Upper half of an outdoor 12 kV breaker pole, 1,800 a year. It holds the vacuum interrupter and insulates its ends from each other. Heights count from the joint with the lower half.

- Joint: a flange 136 mm across and 10 mm thick, with an O-ring and, inside that, a spigot 92.4 mm across that stands 3 mm up; five M8 screws from below on a 120 mm circle, one at the front.
- Interrupter in its silicone cushion: 94 mm across, 146 mm long, from 71 mm up. Its 22 mm stem leaves at the top; a terminal sits on it from 243 mm.
- Lower terminal: a 20 mm rod, level at 14 mm, leaving to the rear from 15 mm off the axis.
- Under the interrupter: a stem guide, 58 mm across with flats 44 mm apart and 8 mm thick, from 66 mm up, which must not turn.
- Moving parts need 90 mm across up to 45 mm.
- 75 kV impulse (about 120 mm of air), rain, −40 to +40 °C.
- Wires, on the rod and at 284 mm: 500 N along, 250 N sideways, 300 N down. Contact force: 2 kN.

Epoxy is cast by pressure gelation round the cushioned interrupter, the terminal rod and five brass nuts, so solid insulation encloses them without joints. At 1,800 a year the mould pays.

The stem leaves the resin 215 mm above the rod, well over the 120 mm of air needed. Seven sheds, 142 and 151 mm across, lengthen the wet path. At the joint a lip hangs 10 mm down over the flange and keeps rain off the seal.

The wall round the cushion is 11 mm. The upper wire's pull acts 213 mm above the interrupter's foot: 500 × 0.213 = 107 N m on a section modulus of 87 cm³, or 1.2 MPa.

With one nut at the front, the rod passes midway between the two at the rear. The resin grips two flats on it against pull and twist. A flatted pocket keys the stem guide.

The chamber below narrows from 93 to 91 mm, so its core draws downward. That core is split to get past the rod.

The model, in FreeCAD:

```python
"""Upper insulator. Cast round the interrupter in its cushion, the lower terminal and five nuts.

z = 0 is the foot of the pole's lower half, 236 mm below the joint.
"""

import math
import FreeCAD as App
import Part
from FreeCAD import Vector


def polar(radius, angle, centre=(0, 0)):
    return (centre[0] + radius * math.cos(math.radians(angle)), centre[1] + radius * math.sin(math.radians(angle)))


COLLAR_D = 143
FLANGE_D = 136
BODY_D = 116
POLE_H = 475
COLLAR_LOW, JOINT_H, COLLAR_TOP, TERMINAL_H = 226, 236, 288, 250
SHED_PITCH = 22.5
UPPER_SHED_H = 320
UPPER_SHEDS = (142, 142, 151, 142, 151, 142, 151)
COLLAR_BOLTS = [polar(60, -90 + 72 * k) for k in range(5)]
INSERTS = {8: (14, 24)}  # thread: across, long
ROOM_D = 93
TERMINAL_D, TERMINAL_IN, TERMINAL_OUT = 20, 15, 216
TERMINAL_KEY = (51, 62, 8)  # start, end and height of two flats in the casting
BOTTLE_D = 90
BOTTLE_LOW = 310
BOTTLE_H = 140
END_CUP_T = 1.5
END_CUP_R = 3
BOTTLE_TOP = BOTTLE_LOW + BOTTLE_H
CUSHION_T = 2
CUSHION_END_T = 3
STEM_D = 22
STEM_GUIDE = (58, 44)
STEM_GUIDE_T = 8
BAND_TOP = 280


def section(*points):
    """Half of a round piece, as (radius, z) or (radius, z, corner radius)."""
    corners = [Vector(point[0], 0, point[1]) for point in points]
    spots, edges = [], []
    for k, point in enumerate(points):
        here = corners[k]
        if len(point) == 2 or not point[2]:
            spots.append((here, None, here))
            continue
        back = (corners[k - 1] - here).normalize()
        ahead = (corners[(k + 1) % len(corners)] - here).normalize()
        half = back.getAngle(ahead) / 2
        reach = point[2] / math.tan(half)
        middle = here + (back + ahead).normalize() * (point[2] / math.sin(half) - point[2])
        spots.append((here + back * reach, middle, here + ahead * reach))
    for k, (start, middle, end) in enumerate(spots):
        if middle is not None:
            edges.append(Part.Arc(start, middle, end).toShape())
        following = spots[(k + 1) % len(spots)][0]
        if (following - end).Length > 1e-6:
            edges.append(Part.LineSegment(end, following).toShape())
    return Part.Face(Part.Wire(edges))


def turned(face):
    return face.revolve(Vector(0, 0, 0), Vector(0, 0, 1), 360)


def sheds(core, first, pitch, diameters, rise=5, tip=1.2):
    """The points of a run of rain sheds, from below."""
    points = []
    for k, diameter in enumerate(diameters):
        z = first + k * pitch
        points += [(core / 2, z - tip - 1, 2), (diameter / 2, z - tip, tip), (diameter / 2, z + tip, tip), (core / 2, z + rise, 3)]
    return points


def flatted(diameter, across, height):
    seat = Part.makeCylinder(diameter / 2, height)
    return seat.common(Part.makeBox(2 * diameter, across, height, Vector(-diameter, -across / 2, 0)))


def insert_points(thread):
    """The outside of a cast-in nut, with a waist for the resin to grip."""
    across, length = INSERTS[thread]
    rim, waist = across / 2, across / 2 - 1
    return [
        (0, 0), (rim, 0), (rim, length / 2), (waist, length / 2),
        (waist, 3 * length / 4), (rim, 3 * length / 4), (rim, length, 1.5), (0, length),
    ]


def bottle_section(side=0, end=0):
    """The outside of the interrupter, grown by so much at its side and at its ends."""
    rim, low, top, shoulder = BOTTLE_D / 2 + side, BOTTLE_LOW - end, BOTTLE_TOP + end, END_CUP_R + END_CUP_T + side
    return section((0, low), (rim, low, shoulder), (rim, top, shoulder), (0, top))


def stem_ways():
    """The fixed stem's way out at the top, and the pocket that keys the moving stem's guide."""
    way_out = Part.makeCylinder(STEM_D / 2, POLE_H - BOTTLE_TOP, Vector(0, 0, BOTTLE_TOP))
    pocket = flatted(*[size + 0.2 for size in STEM_GUIDE], STEM_GUIDE_T)
    return [way_out, pocket.translated(Vector(0, 0, BOTTLE_LOW - STEM_GUIDE_T))]


def make_terminal_rod():
    rod = Part.makeCylinder(TERMINAL_D / 2, TERMINAL_OUT - TERMINAL_IN, Vector(0, TERMINAL_IN, 0), Vector(0, 1, 0))
    start, end, height = TERMINAL_KEY
    for x in (height, -height - TERMINAL_D):
        # the resin grips these against pull and twist
        rod = rod.cut(Part.makeBox(TERMINAL_D, end - start, 2 * TERMINAL_D, Vector(x, start, -TERMINAL_D)))
    return rod


body, collar, ceiling = BODY_D / 2, COLLAR_D / 2, BOTTLE_LOW - STEM_GUIDE_T
insulator = turned(section(
    (ROOM_D / 2, JOINT_H), (FLANGE_D / 2 + 0.4, JOINT_H), (FLANGE_D / 2 + 0.6, COLLAR_LOW), (collar, COLLAR_LOW, 2), (collar, COLLAR_TOP, 6), (body, COLLAR_TOP + 7, 4),
    *sheds(BODY_D, UPPER_SHED_H, SHED_PITCH, UPPER_SHEDS, rise=4),
    (body, POLE_H, 11), (0, POLE_H), (0, ceiling), (33, ceiling, 2), (ROOM_D / 2 - 1, BAND_TOP + 4, 6),
))
insulator = insulator.cut(turned(bottle_section(CUSHION_T, CUSHION_END_T)))
for way in stem_ways():
    insulator = insulator.cut(way)
insulator = insulator.cut(make_terminal_rod().translated(Vector(0, 0, TERMINAL_H)))
nut = turned(section(*insert_points(8)))
for x, y in COLLAR_BOLTS:
    insulator = insulator.cut(nut.translated(Vector(x, y, JOINT_H)))

result = insulator.removeSplitter()
Part.show(result)
```
